Height adjustment is the only task of this piece. In a turbomolecular pump the upper bearing's housing stands on a machined face of the base, and the rotor's plain discs must run 0.3 mm under fixed plates. Machining scatter moves the rotor by up to 0.2 mm either way, so a fitter measures each pump and picks a piece of the right thickness to go under the housing. The middle thickness is 0.5 mm. The housing has a 45.98 mm pilot that passes through, and a flat flange 65 mm across in a 66 mm recess. Three M4 screws pass through at radius 28.5, at 60°, 180° and 300°. The piece must not tilt the housing. It sits in vacuum. 3,000 a year are fitted.

Scatter of 0.2 mm either way about 0.5 mm means a graded set from 0.3 to 0.7 mm, all to one outline, of which this is the middle one. Sheet stainless 304 is bare, clean in vacuum and sold in such thicknesses. Cutting the outline from flat sheet lets every grade share one drawing.

The ring is 65 mm outside, so it supports the housing's flange right to its edge. The 46.6 mm bore leaves 0.3 mm round the pilot, which alone does the centring. Three 4.5 mm holes clear the screws, with 1.75 mm of metal left outside them.

A burr would lift one side and tilt the rotor, so the ring is tumbled after cutting and then cleaned for vacuum.

The part in CadQuery (millimetres):

```python
"""Shim."""

import cadquery as cq

M4_CLEAR = 4.5
ROOF_R = 28.5
HOUSING_R = 32.5
PILOT_R = 23
SHIM_BORE, SHIM_T = PILOT_R + 0.3, 0.5  # picked from 0.3 to 0.7 to set the gap over the drag discs

result = (
    cq.Workplane("XY")
    .circle(HOUSING_R)
    .circle(SHIM_BORE)
    .extrude(SHIM_T)
    .faces(">Z")
    .workplane(origin=(0, 0, SHIM_T))
    .polarArray(ROOF_R, 60, 360, 3)
    .hole(M4_CLEAR)
)
```
